In a window cleaning robot, each wiping disc hangs on a short shaft driven by a gear. Datum: lower face of the lower bearing, with z rising away from the glass.

- Lower bearing 8 x 16 x 5 mm at z = 0 to 5; upper bearing 6 x 13 x 5 mm at z = 15.6 to 20.6. Both are already pressed into their housings, and the shaft enters the lower one from above.
- Gear: underside at z = 7, 6.5 mm long, hexagon hole 7.1 mm across flats, kept by a DIN 6799 clip of size 6.
- Disc: hexagon socket from z = -13.5 to -3, 6.95 mm across flats at its outer end, drawn on by an M3 screw from the glass side.
- Torque: 1.5 N m running, 2.5 N m at most.
- Suction draws the housings toward the glass, so the disc pushes the shaft up into them with about 11 N: 3 kPa on the 69 mm circle inside the lip seal between disc and housings.
- The lower end is wet with cleaning water.
- 120,000 a year.

Water at the lower end asks for stainless steel, and 303 cuts freely enough for 120,000 turned pieces a year.

Both journals are 0.01 mm under the bearings' bores. The shaft slides in, and no pressing force goes through the balls. Suction holds the shoulder below the upper journal against the upper bearing. A 10 mm collar leaves 0.3 mm of play above the lower one and also carries the gear.

Two hexagons, 7 mm across flats, are milled for disc and gear. Their corners stay within the 8 mm round, so the lower one passes through its bearing. At 2.5 N m the lower hexagon sees about 2,500 / (0.188 x 7³) = 39 MPa in shear, a little more with its M3 hole, and well within the steel.

The clip's groove lies above the gear, where no torque passes. The M3 thread is 9 mm deep.

The model, in OpenSCAD:

```openscad
// Output shaft. Its lower end is z = 0, 13.5 mm below the lower bearing's lower face; GEAR_Z, LOWER_Z, UPPER_Z and SHAFT_Z count from the glass.

$fn = 96;
eps = 0.01;

GEAR_Z = 29.5;
GEAR_HUB = 6.5;
LOWER_BEARING = [8, 16, 5];  // 688-2RS, whose seals keep the duct's vacuum
LOWER_Z = 22.5;
UPPER_BEARING = [6, 13, 5];  // 686-2RS
UPPER_Z = 38.1;
// g6, so that no pressing goes through the balls
LOWER_SEAT = LOWER_BEARING[0] - 0.01;
UPPER_SEAT = UPPER_BEARING[0] - 0.01;
END_PLAY = 0.3;  // under the shaft's collar, as the suction holds it against the upper bearing
SHAFT_Z = 9;
SHAFT_HEX = 7;
SHAFT_HEX_L = 11;
SHAFT_COLLAR = 10;
SHAFT_TAP = 9;
SHAFT_DRILLED = 11;
SHAFT_CHAMFERS = [0.7, 0.5, 0.4];
SHAFT_L = UPPER_Z + UPPER_BEARING[2] - 0.2 - SHAFT_Z;
COLLAR_FROM = LOWER_Z + LOWER_BEARING[2] + END_PLAY - SHAFT_Z;
COLLAR_TO = GEAR_Z - SHAFT_Z;
JOURNAL_FROM = UPPER_Z - SHAFT_Z;
E_CLIP = [6, 12, 0.7, 5.26];  // DIN 6799: groove, outside, thickness, mouth
GROOVE_FROM = COLLAR_TO + GEAR_HUB + 0.1;
GROOVE_W = 0.8;

low = LOWER_SEAT / 2;
high = UPPER_SEAT / 2;
collar = SHAFT_COLLAR / 2;
foot = SHAFT_CHAMFERS[0];
shoulder = SHAFT_CHAMFERS[1];
head = SHAFT_CHAMFERS[2];

// A section of [radius, height] corners revolved about Z.
module turned(profile) {
    rotate_extrude() polygon(profile);
}

module hexagon(flats) {
    circle(d = flats / cos(30), $fn = 6);
}

difference() {
    turned([
        [0, 0], [low - foot, 0], [low, foot],
        [low, COLLAR_FROM], [collar, COLLAR_FROM], [collar, COLLAR_TO], [low, COLLAR_TO],
        [low, JOURNAL_FROM - shoulder], [low - shoulder, JOURNAL_FROM],
        [high, JOURNAL_FROM], [high, SHAFT_L - head], [high - head, SHAFT_L], [0, SHAFT_L]
    ]);

    // Hexagons for the disc and the gear
    for (z = [[0, SHAFT_HEX_L], [COLLAR_TO, JOURNAL_FROM]])
        translate([0, 0, z[0]])
            linear_extrude(z[1] - z[0])
                difference() {
                    circle(collar + eps);
                    hexagon(SHAFT_HEX);
                }

    // Groove for the E-clip that keeps the gear
    turned([
        [E_CLIP[0] / 2, GROOVE_FROM], [collar, GROOVE_FROM],
        [collar, GROOVE_FROM + GROOVE_W], [E_CLIP[0] / 2, GROOVE_FROM + GROOVE_W]
    ]);

    // M3 for the disc screw
    turned([
        [0, -eps], [1.5, -eps], [1.5, SHAFT_TAP], [1.25, SHAFT_TAP],
        [1.25, SHAFT_DRILLED], [0, SHAFT_DRILLED + 1.25 / tan(59)]
    ]);
}
```
